We need a hidden block for the tail of a lute's bowl. It ties the tips of nine 1.6 mm ribs together and gives the soundboard something to hold on to.

Take the datum at the tail's outer face, on the centre line, in the soundboard's glue plane. The ribs fan at 20° steps about an axis 6 mm in front of that plane. Their inside is flat, 1.6 mm in from the datum, out to 41 mm from the axis. Beyond that each curves away into the bowl at radius 101.4 mm. Seam tapes begin about 65 mm from the axis, so stay inside that. The nearest cross bar is 106 mm from the tail.

The strings pull the soundboard's tail edge with up to 520 N along the board and about 45 N away from the block. It lives in heated rooms. Quantity: 200 a year.

Two glue faces decide this part: one to the soundboard, one to the ribs. I make it 100 mm wide and 12 mm thick, so the soundboard gets 1,200 mm² and the 520 N pull is about 0.43 MPa in shear. It reaches 32 mm down the bowl, which catches all nine rib tips and keeps its lower corners 63 mm from the axis, clear of the tapes.

The material is spruce, light and easy to glue, sawn from planed strip. The face toward the ribs is then milled. It is flat in the middle, but the ribs curve away beyond 41 mm, so the outer parts are cut back to follow them, by about 2 mm at the lower corners. A plain rectangular block would touch the ribs there first and stand off the flat. Everything is milled from that one side.

CAD program (OpenSCAD, mm):

```openscad
// End block.

$fn = 360;

RIBS = 9;
RIB_T = 1.6;
RIB_ANGLE = 180 / RIBS;
TAIL_FLAT = 41;
TAIL_R = 103;
AXIS_Z = 6;  // the ribs fan about an axis this far in front of the rim
END_BLOCK_W = 100;
END_BLOCK_H = 32;
END_BLOCK_T = 12;
FAR = 600;

// Rib 1 lies on the bass side.
function rib_angle(n) = ((RIBS + 1) / 2 - n) * RIB_ANGLE;

// the middle rib's profile: x from the bowl's axis, y along it
module rib_profile() {
    r = TAIL_R - RIB_T;
    polygon(concat(
        [[-FAR, RIB_T], [TAIL_FLAT, RIB_T]],
        [for (i = [1 : $fn / 4])
            let (a = i * 360 / $fn)
            [TAIL_FLAT + r * sin(a), TAIL_R - r * cos(a)]],
        [[-FAR, TAIL_R]]
    ));
}

// All that lies on the inner side of the middle rib, as far as the tail bend.
module bowl_room() {
    rotate([0, 90, 0])
        linear_extrude(height = 2 * FAR, center = true)
            rib_profile();
}

module end_block() {
    intersection() {
        translate([-END_BLOCK_W / 2, RIB_T, -END_BLOCK_H])
            cube([END_BLOCK_W, END_BLOCK_T, END_BLOCK_H]);
        intersection_for(n = [1 : RIBS])
            translate([0, 0, AXIS_Z])
                rotate([0, rib_angle(n), 0])
                    bowl_room();
    }
}

end_block();
```
